Foam blocks on our lander are steadied by welded titanium tabs, 5 mm thick. At 6,000 m the foam shrinks, and the bolt that ties a block to its tab sinks by up to 8 mm. The joint has to allow that and still keep the block from leaning away.

The tab has an upright slot, 28 × 18 mm overall, with its centre 4 mm below the bolt at the surface. The bolt is M10 and screws into a 20 mm metal insert, flush with the block's face. The tab lies against that face.

On two of the ten tabs the slot's centre lies 7 mm above the bolt. There the frame gives instead, and the joint carries a whole stack on the crane, up to 4,070 N downward. Seawater throughout. Please plan for 20 a year.

The bolt must be tight in its insert while the tab stays free. A flanged bush does both: the bolt clamps it against the insert, and the tab slides between flange and foam.

The shank is 14 mm across and 5.5 long, so a 5 mm tab keeps 0.5 mm of play. In the 28 mm slot it can move 14 mm in all. With the slot's centre 4 mm low, 11 of those lie below the bolt, and the foam needs 8. Across the slot it has 4 mm for welding errors.

The flange is 36 × 3 mm. It reaches 18 mm from the bolt, which covers the slot of the sinking joints through their whole travel.

On the two carrying tabs the shank rests on the slot's lower end, with 4,070 / (14 × 4.5) = 65 MPa, as the lead-in at its end takes 0.5 mm of the tab's thickness. Titanium grade 2 carries that and matches the tab. It is turned from bar, with an 11 mm bore for the bolt.

The bush is too weak for a fully tightened bolt. It stands on the insert with a ring 11 to 13 mm across, which is 38 mm². A stainless M10 bolt at its usual 17 kN would press that with 450 MPa, and grade 2 yields at 275. The bolt is therefore tightened to 15 N m at most, with thread lock: that gives about 7.5 kN and 200 MPa. The model below carries a note of both, which belongs on the drawing too.

The part in build123d (millimetres):

```python
"""Tab bush. The bolt clamps it to the block's insert, and leaves the tab free to slide under its flange.
Tighten the M10 bolt to 15 N m at most, with thread lock: its usual 17 kN would crush the shank's end."""

from build123d import *

TAB_T = 5
TAB_BUSH_D = 14
TAB_BUSH_FLANGE = (36, 3)
TAB_PLAY = 0.5
LEAD = 0.5  # the lead-in of the shank's end
CLEAR = {3: 3.4, 4: 4.5, 5: 5.5, 6: 6.6, 8: 9, 10: 11}


def half_section(*points):
    """Half the section of a turned piece, as (radius, z), to revolve about Z."""
    with BuildSketch(Plane.XZ) as section:
        with BuildLine():
            Polyline(*points, close=True)
        make_face()
    return section.sketch


def turned(*points):
    with BuildPart() as piece:
        revolve(half_section(*points), Axis.Z)
    return piece.part


bore, r, grip, (flange_d, flange_t) = CLEAR[10] / 2, TAB_BUSH_D / 2, TAB_T + TAB_PLAY, TAB_BUSH_FLANGE

result = turned((bore, 0), (r - LEAD, 0), (r, LEAD), (r, grip), (flange_d / 2, grip), (flange_d / 2, grip + flange_t), (bore, grip + flange_t))
```
